Beer hose runs along the back of a wall, but the tap's inlet points straight out of it. This part turns the corner. The datum is the sealing face of a collar fixed on it; distances run away from the tap unless stated.

- Collar: 8.1 mm bore, 6 mm long, on a straight length.
- Toward the tap: a washer with a 9 mm hole, 1.6 mm thick, then an inlet bore of 10 mm.
- Depth available: 34 mm behind the datum.
- Hose: 7 mm bore, held by a clamp.
- A loose nut with a 12.5 mm hole through a 2.5 mm lip must pass over the hose end and round the corner.
- 2.5 L/min of beer; 6 bar test; regular line cleaner.
- 30,000 a year.

One bent tube does this without a joint in the corner. It is stainless 304, 8 mm outside with a 1.2 mm wall. The 5.6 mm bore carries 2.5 L/min at 1.7 m/s.

The bend has a 15 mm centre radius, nearly twice the diameter, so the tube bends without collapsing and the nut can follow it round. The hose leg's axis lies 21.4 mm behind the datum and its far side 25.4 mm, inside the depth available. The inlet leg has 12 mm of straight: enough for the collar, with 5.6 mm projecting to centre the washer and enter the inlet.

Three barbs at 4 mm pitch are turned into the end of the hose leg, which is straight for 20 mm. Their roots are 7.2 mm, leaving 0.8 mm of wall. The crests are no wider than the tube and stretch the hose from 7 to 8 mm, so the clamp has to do part of the holding.

CAD program (CadQuery, mm):

```python
"""Elbow. The barbed leg lies along y, for beer hose of 7 bore.

The origin is where the axes of the two legs cross, and +z points to the tap; the collar's sealing face, the brief's datum, is at z = 21.4.
"""

import cadquery as cq

EDGE = 0.5
ELBOW_D, ELBOW_WALL, ELBOW_R, ELBOW_RISE, ELBOW_REACH = 8, 1.2, 15, 27, 35
BARBS, BARB_PITCH, BARB_ROOT_D = 3, 4, 7.2  # barbs cut into the tube, their crests no wider than it


def barb(k):
    """Corners of the groove before barb k, from the tube's end."""
    return [(ELBOW_D, k * BARB_PITCH - EDGE), (BARB_ROOT_D, k * BARB_PITCH), (ELBOW_D, (k + 1) * BARB_PITCH - 1)]


path = (
    cq.Workplane("YZ")
    .moveTo(0, ELBOW_RISE)
    .lineTo(0, ELBOW_R)
    .tangentArcPoint((ELBOW_R, 0), relative=False)
    .lineTo(ELBOW_REACH, 0)
)
elbow = (
    cq.Workplane("XY", origin=(0, 0, ELBOW_RISE))
    .circle(ELBOW_D / 2)
    .circle(ELBOW_D / 2 - ELBOW_WALL)
    .sweep(path)
)
for k in range(BARBS + 1):
    corners = [*barb(k), (ELBOW_D + 1, k * BARB_PITCH)]
    groove = (
        cq.Workplane("XY")
        .polyline([(d / 2, ELBOW_REACH - z) for d, z in corners])
        .close()
        .revolve(360, (0, 0), (0, 1))
    )
    elbow = elbow.cut(groove)

result = elbow
```
